Design the body that carries the starboard navigation lamp in the pod of a small survey boat, 40 a year. Datum is the centre of the lamp's face, a flat plane that looks outboard and 27° forward and lies 2.8 mm under the shell's outside at this point. The body holds an acrylic lens of 92 x 10 x 3 mm and, behind it, an LED board of 84 x 8 x 1.6 mm with a 2.5 mm lead going inward.

It fills an opening 104 mm long in the pod's 3 mm upper shell, whose cut wall stands 4 mm behind the face. The outside must continue the shell's curve, which is supplied as a surface. The seam to the lower shell runs 8 mm below datum and must be backed here. A structural rib starts 10 mm outboard of datum, below a level 8.2 mm under it. Inside there is room for 116 mm of length, 58 mm each way from datum, and for 16 mm of depth behind the face. The pod must stay watertight in rain, spray and immersion.

The outside follows a double-curved skin and the inside is a stepped pocket, so I print it in PA12 and seal the pores with black epoxy.

The skin portion fits the opening with 0.2 mm of play. Behind it the body runs 6 mm past the opening at each end, which gives a bonding face against the inside of the shell. Forward of the rib, a lip reaches 12 mm below the seam and laps the lower shell.

The lens pocket is 92.3 x 10.3 mm and 3.6 mm deep, both measured at the flat face, so the 3 mm lens sits 0.6 mm below that. The shell's curve stands 2.8 mm in front of datum, so at its middle the lens lies 3.4 mm below the outside, and at its upper aft corner still about 0.5 mm, out of the way of scrapes. The board lies on a floor 12 mm deep. Its front is then 6.8 mm behind the lens, which gives the light room to spread. A 10 x 5 mm slot takes the lead through the back, and lens and board are bonded in.

The part in CadQuery (millimetres):

```python
"""Starboard lamp housing, in the boat's axes: x to port, y aft, z up. The brief's datum lies at (-134, -323, 283)."""

import math
import cadquery as cq

SKIN = 3
BOND = 0.15
RIM, ROOT_X = 275, 174.5
POD = [(0, -452, 211, 360, 243), (55, -433, 199, 355, 243.3), (110, -372, 157, 341, 245), (150, -294, 106, 327, 250.5), (ROOT_X, -247, 79, 319, 256), (200, -212, 62, 312, 261)]  # x, nose, tail, top, bottom
RIB_X = 144
LAMP = cq.Plane(origin=(134, -323, 283), xDir=(math.sin(math.radians(27)), math.cos(math.radians(27)), 0), normal=(math.cos(math.radians(27)), -math.sin(math.radians(27)), 0))
LAMP_L, LAMP_DEPTH, LENS_L, LENS_H, LENS_DEPTH, LED_DEPTH, LED_BOARD = 104, 4, 92, 10, 3.6, 12, (84, 8)


def curve(rows):
    """A function that runs smoothly through the rows by their first column, without overshoot."""
    steps = [b[0] - a[0] for a, b in zip(rows, rows[1:])]
    columns = []
    for values in list(zip(*rows))[1:]:
        rates = [(b - a) / h for a, b, h in zip(values, values[1:], steps)]
        slopes = [rates[0], *rates]
        for _ in range(30):
            for k in range(1, len(steps)):
                share = steps[k] / (steps[k - 1] + steps[k])
                slope = (share * (3 * rates[k - 1] - slopes[k - 1]) + (1 - share) * (3 * rates[k] - slopes[k + 1])) / 2
                most = 3 * min(abs(rates[k - 1]), abs(rates[k])) * (rates[k - 1] * rates[k] > 0)
                slopes[k] = max(-most, min(most, slope))
            slopes[0], slopes[-1] = (3 * rates[0] - slopes[1]) / 2, (3 * rates[-1] - slopes[-2]) / 2
        columns.append((values, slopes))

    def at(u):
        k = max(0, min(len(steps) - 1, sum(r[0] <= u for r in rows) - 1))
        t, h = (u - rows[k][0]) / steps[k], steps[k]
        return [(1 + 2 * t) * (1 - t) ** 2 * v[k] + t * (1 - t) ** 2 * h * s[k] + t * t * (3 - 2 * t) * v[k + 1] + t * t * (t - 1) * h * s[k + 1] for v, s in columns]
    return at


def arch(t, fullness):
    """Across (1 to -1) and rise (0 to 1 to 0) of an oval arch, for t from 0 to 1."""
    c, s = math.cos(math.pi * t), math.sin(math.pi * t)
    k = (abs(c) ** fullness + abs(s) ** fullness) ** (-1 / fullness)
    return k * c, k * s


def spaced(a, b, step):
    count = max(round(abs(b - a) / step), 2)
    return [a + (b - a) * k / count for k in range(count + 1)]


pod_at = curve([(-r[0], *r[1:]) for r in POD[:0:-1]] + POD)


def foil(nose, tail, rise, w):
    return (nose + tail) / 2 + ((tail - nose) / 2 - SKIN - 0.1 * abs(rise)) * w


def dome(x, t):
    nose, tail, top, _ = pod_at(x)
    w, r = arch(t, 2.15)
    rise = (top - SKIN - RIM) * r
    return cq.Vector(x, foil(nose, tail, rise, w), RIM + rise)


def belly(x, t):
    nose, tail, _, bottom = pod_at(x)
    w, r = arch(t, 3.7)
    rise = (bottom + SKIN - RIM) * r
    return cq.Vector(x, foil(nose, tail, rise, w), RIM + rise)


def section(skin, u, grow=0.0):
    """The points of a skin's section at u, grown outward square to the skin; they stay in the section's plane."""
    heart = (skin(u, 0) + skin(u, 1)) * 0.5
    square = (skin(u, 1) - heart).cross(skin(u, 0.5) - heart).normalized()
    points = []
    for t in spaced(0, 1, 0.05):
        p = skin(u, t)
        along = skin(u, min(t + 1e-3, 1)) - skin(u, max(t - 1e-3, 0))
        normal = along.cross(skin(u + 0.01, t) - p).normalized()
        out = (p - heart if t in (0, 1) else along.cross(square)).normalized()
        out = out if out.dot(p - heart) > 0 else out * -1
        points.append(p + out * (grow / max(abs(normal.dot(out)), 0.35)))
    return points


def outline(*runs):
    """A closed wire through runs of points: a spline along each, and straight from one to the next."""
    edges = []
    for run, after in zip(runs, runs[1:] + runs[:1]):
        edges.append(cq.Edge.makeSpline(run, parameters=list(range(len(run)))))
        if (after[0] - run[-1]).Length > 1e-6:
            edges.append(cq.Edge.makeLine(run[-1], after[0]))
    return cq.Wire.assembleEdges(edges)


def ring(upper, lower, u, grow):
    a, b = section(upper, u, grow), section(lower, u, grow)
    return outline(a, [a[-1], *b[-2:0:-1], a[0]])


def whole(upper, lower, a, b, step, grow):
    """The solid between two skins that meet along their edges, from station a to b."""
    return cq.Workplane(obj=cq.Solid.makeLoft([ring(upper, lower, u, grow) for u in spaced(a, b, step)]))


def half(skin, a, b, step, grow):
    """The solid under one skin."""
    return cq.Workplane(obj=cq.Solid.makeLoft([outline(section(skin, u, grow)) for u in spaced(a, b, step)]))


def slab(plane, w, l, r, z0, z1):
    """A prism with round corners, square to the plane."""
    profile = cq.Sketch().rect(w, l).vertices().fillet(r)
    return cq.Workplane(plane).workplane(offset=z0).placeSketch(profile).extrude(z1 - z0)


def lamp_window(play, floor):
    upright = cq.Plane(origin=LAMP.toWorldCoords((0, 0, 12 - LAMP_DEPTH + play)), xDir=LAMP.xDir, normal=(0, 0, 1))
    return slab(upright, LAMP_L - 2 * play, 24, 4.5, floor - LAMP.origin.z, 30)


def lamp_room():
    """What a lamp housing takes of the pod's inside."""
    return cq.Workplane(LAMP).workplane(offset=-16).moveTo(0, -1.5).rect(LAMP_L + 12, 37).extrude(36)


def make_port_lamp_housing():
    beside_rib = cq.Workplane("XY", origin=(RIB_X - BOND, -400, 200)).box(40, 200, RIM + 1 - 200, centered=False)
    behind = cq.Workplane(LAMP).workplane(offset=-20).moveTo(0, -18.5).rect(140, 23).extrude(11)
    room = lamp_room().cut(beside_rib).cut(behind)
    inside = whole(dome, belly, 90, 170, 10, -BOND).intersect(room)  # with a lip behind the rim seam

    pocket = (
        slab(LAMP, LENS_L + 0.3, LENS_H + 0.3, 1.5, -LENS_DEPTH, 20)
        .union(slab(LAMP, LED_BOARD[0] + 1, LED_BOARD[1] + 0.6, 1, -LED_DEPTH, 0))
        .union(slab(LAMP, 10, 5, 2.4, -20, 0))
    )
    return (
        half(dome, 90, 170, 10, SKIN)
        .intersect(lamp_window(0.2, RIM + BOND))
        .union(inside, clean=False)
        .cut(pocket, clean=False)
    )


result = make_port_lamp_housing().mirror("YZ")
```
